A toy elephant creeps on four wheels that may roll only forward. This part is one half of a wheel's hub and also stops it from rolling back. Distances run along the axle from the middle of the tyre.

- Tyre: soft, 24 mm across, 13 mm wide, with an 18.5 mm bore to be stretched by about 2.5%. The other half of the hub enters from the far side and meets this one in the middle.
- Axle: a fixed 2 mm steel pin. The foot's boss stands at 9.9 mm.
- Pawl: 1.9 mm thick, between 7.7 and 9.6 mm. Its tip drops to 3.8 mm from the axis. Seen from this end, the wheel turns clockwise freely and must catch the other way.
- Free radius beside the pawl: 5.4 mm.

A child who pushes the toy backward puts up to 20 N on the tread. Yearly need: 240,000.

Wheel bearing and ratchet are one acetal moulding, because acetal runs on the steel pin without a bush and resists wear at the teeth.

The rim is 19 mm across, which stretches the tyre by the 2.5% asked for. It reaches to the tyre's middle, and a flange of 20.4 mm holds the tyre's edge. A 1.6 mm web joins the rim to a sleeve with a 2.16 mm bore. The sleeve ends at 9.7 mm, 0.2 mm short of the foot's boss.

Ten ratchet teeth stand outside the web, 9.6 mm over their tips and 1.1 mm high. Their steep faces lead when the wheel turns backward, and their long backs lift the pawl when it rolls forward. The 20 N at the tread becomes 20 x 12/4.3 = 56 N on one tooth, or about 30 MPa on the pawl's face. More teeth would catch sooner than the present 36° but would be smaller.

The part in CadQuery (millimetres):

```python
"""Ratchet hub."""

import math
import cadquery as cq

TYRE_W = 13
RIM_D = 19
HUB_HALF = 7.3
RATCHET_R = 4.8
RATCHET_TEETH = 10
RATCHET_W = 2.2
GEAR_PIN_D = 2


def polar(r, degrees):
    return r * math.cos(math.radians(degrees)), r * math.sin(math.radians(degrees))


ratchet = True

rim, bore = RIM_D / 2, GEAR_PIN_D / 2 + 0.08
hub = (
    cq.Workplane("XZ")
    .moveTo(bore, 0)
    .lineTo(2.4, 0)
    .lineTo(2.5, HUB_HALF - 1.6)
    .lineTo(rim - 1.5, HUB_HALF - 1.6)
    .lineTo(rim - 1.4, 0)
    .lineTo(rim - 0.3, 0)
    .lineTo(rim, 0.4)
    .lineTo(rim, TYRE_W / 2)
    .lineTo(rim + 0.7, TYRE_W / 2)
    .lineTo(rim + 0.7, HUB_HALF - 0.4)
    .tangentArcPoint((rim + 0.3, HUB_HALF), relative=False)
    .lineTo(2.4, HUB_HALF)
    .lineTo(2.4, HUB_HALF + RATCHET_W + 0.2)
    .lineTo(bore, HUB_HALF + RATCHET_W + 0.2)
    .close()
    .revolve(360, (0, 0, 0), (0, 1, 0))
)
if ratchet:
    pitch = 360 / RATCHET_TEETH
    teeth = [
        polar(r, -86 - k * pitch - a)
        for k in range(RATCHET_TEETH)
        for r, a in ((RATCHET_R - 1.1, 0), (RATCHET_R, 1), (RATCHET_R, 7))
    ]
    hub = hub.union(
        cq.Workplane("XY", origin=(0, 0, HUB_HALF))
        .polyline(teeth)
        .close()
        .circle(4 / 2)
        .extrude(RATCHET_W)
    )

result = hub
```
